This part closes the rear of a rail trolley's chassis and holds its drive motor. We need 60 a year, for wet greenhouse air.

Heights are from the floor, x from the centreline.
- It joins two side plates whose inner faces are 430 mm apart, from height 195 to 584. The plate itself may not stand behind their rear edges.
- A step lies across the top at 584. Two M5 screws hold it at x = ±150, 27 mm ahead of the rear edges. A worker of 100 kg stands on it.
- The motor's bracket lies against the front face, with four M10 bolts at x = 33 and 83, heights 376.5 and 466.5. It must shift 8 mm up and down to tension a chain of 15.875 mm pitch that pulls downward with up to 1 kN.
- A warning lamp needs a 22.3 mm hole at x = -186, height 484.
- A guard pan is held from behind by two M5 screws at x = ±150, height 210.

Everything here lies in one plane except the step, so one laser-cut blank with a single fold does the job. I use 5 mm S235, which welds to the side plates and gives the M5 screws enough thread without nuts.

The plate is 430 mm wide and fits between the side plates. Its top edge folds forward into a flange that reaches 40 mm from the front face. The step rests on it, and its two tapped holes are 22 mm from that face, which is 27 mm from the rear edge.

The motor's four holes are upright slots, 11 mm wide and 27 mm long. They give the M10 bolts 8 mm each way. Raising the motor by 8 mm takes up 16 mm of chain, which is one pitch of wear. The lamp's hole and the pan's two tapped holes are cut in the same pass.

The part in FreeCAD (millimetres):

```python
"""Tail plate. The inner face lies on z = 0, x across, y up; the top folds forward along +z."""

import math
import FreeCAD as App
import Part
from FreeCAD import Vector

CLEAR = {3: 3.4, 4: 4.5, 5: 5.5, 6: 6.6, 8: 9, 10: 11, 12: 13, 14: 15}  # clearance holes for screws
PANEL_HOLE = 22.3  # IEC 60947-5-1 operators
RAIL_TOP = 175
HALF_FRAME = 220
SIDE_T = 5
INSIDE = HALF_FRAME - SIDE_T
FRAME_BOTTOM = 195
FRAME_TOP = 584
STEP_SCREWS = (150, 22)
TAIL_FLANGE = 40
CABLE_WAY_X = 186
PAN_SCREW_Z = 210
PAN_SCREW_X = 150
TREAD_D = 120
AXLE_Z = RAIL_TOP + TREAD_D / 2
CHAIN_PITCH = 15.875
CHAIN_LINKS = 38
MOTOR_TEETH = 14
AXLE_TEETH = 15
BRACKET_BOLTS = (50, 90)
BRACKET_BOLT_X = 58
TENSION = 16
LAMP_Z = 484


def pitch_radius(teeth):
    return CHAIN_PITCH / 2 / math.sin(math.pi / teeth)


def chain_centres():
    """The distance of the sprockets at which the chain closes, and the angle of its runs."""
    centres = CHAIN_PITCH * CHAIN_LINKS / 3
    for _ in range(20):
        lean = math.asin((pitch_radius(AXLE_TEETH) - pitch_radius(MOTOR_TEETH)) / centres)
        links_on_teeth = AXLE_TEETH * (0.5 + lean / math.pi) + MOTOR_TEETH * (0.5 - lean / math.pi)
        centres = (CHAIN_LINKS - links_on_teeth) * CHAIN_PITCH / 2 / math.cos(lean)
    return centres, lean


MOTOR_Z = AXLE_Z + chain_centres()[0]
BRACKET_SPOTS = [(BRACKET_BOLT_X + i * BRACKET_BOLTS[0] / 2, MOTOR_Z + j * BRACKET_BOLTS[1] / 2) for i in (-1, 1) for j in (-1, 1)]


def folded_sheet(width, t):
    """The sheet with its top flange, drawn from the side and extruded across. The bend has the inner radius t."""
    bend_y = FRAME_TOP - 2 * t
    s = math.sqrt(0.5)

    def p(y, z):
        return Vector(-width / 2, y, z)

    edges = [
        Part.LineSegment(p(FRAME_BOTTOM, 0), p(FRAME_BOTTOM, -t)).toShape(),
        Part.LineSegment(p(FRAME_BOTTOM, -t), p(bend_y, -t)).toShape(),
        Part.Arc(p(bend_y, -t), p(bend_y + 2 * t * s, t - 2 * t * s), p(FRAME_TOP, t)).toShape(),
        Part.LineSegment(p(FRAME_TOP, t), p(FRAME_TOP, TAIL_FLANGE)).toShape(),
        Part.LineSegment(p(FRAME_TOP, TAIL_FLANGE), p(FRAME_TOP - t, TAIL_FLANGE)).toShape(),
        Part.LineSegment(p(FRAME_TOP - t, TAIL_FLANGE), p(FRAME_TOP - t, t)).toShape(),
        Part.Arc(p(FRAME_TOP - t, t), p(bend_y + t * s, t - t * s), p(bend_y, 0)).toShape(),
        Part.LineSegment(p(bend_y, 0), p(FRAME_BOTTOM, 0)).toShape(),
    ]
    return Part.Face(Part.Wire(edges)).extrude(Vector(width, 0, 0))


def upright_slot(x, y, centres, width, t):
    """A cutter through the sheet for a slot along y."""
    r, h, z = width / 2, centres / 2, -t - 1
    edges = [
        Part.LineSegment(Vector(x + r, y - h, z), Vector(x + r, y + h, z)).toShape(),
        Part.Arc(Vector(x + r, y + h, z), Vector(x, y + h + r, z), Vector(x - r, y + h, z)).toShape(),
        Part.LineSegment(Vector(x - r, y + h, z), Vector(x - r, y - h, z)).toShape(),
        Part.Arc(Vector(x - r, y - h, z), Vector(x, y - h - r, z), Vector(x + r, y - h, z)).toShape(),
    ]
    return Part.Face(Part.Wire(edges)).extrude(Vector(0, 0, t + 2))


t = SIDE_T
plate = folded_sheet(2 * INSIDE, t)

cutters = [upright_slot(x, y, TENSION, CLEAR[10], t) for x, y in BRACKET_SPOTS]  # slots to tension the chain
cutters.append(Part.makeCylinder(PANEL_HOLE / 2, t + 2, Vector(-CABLE_WAY_X, LAMP_Z, -t - 1)))
for i in (-1, 1):
    cutters.append(Part.makeCylinder(5 / 2, t + 2, Vector(i * PAN_SCREW_X, PAN_SCREW_Z, -t - 1)))
for i in (-1, 1):
    cutters.append(Part.makeCylinder(5 / 2, t + 2, Vector(i * STEP_SCREWS[0], FRAME_TOP + 1, STEP_SCREWS[1]), Vector(0, -1, 0)))

for cutter in cutters:
    plate = plate.cut(cutter)

result = plate
Part.show(result)
```
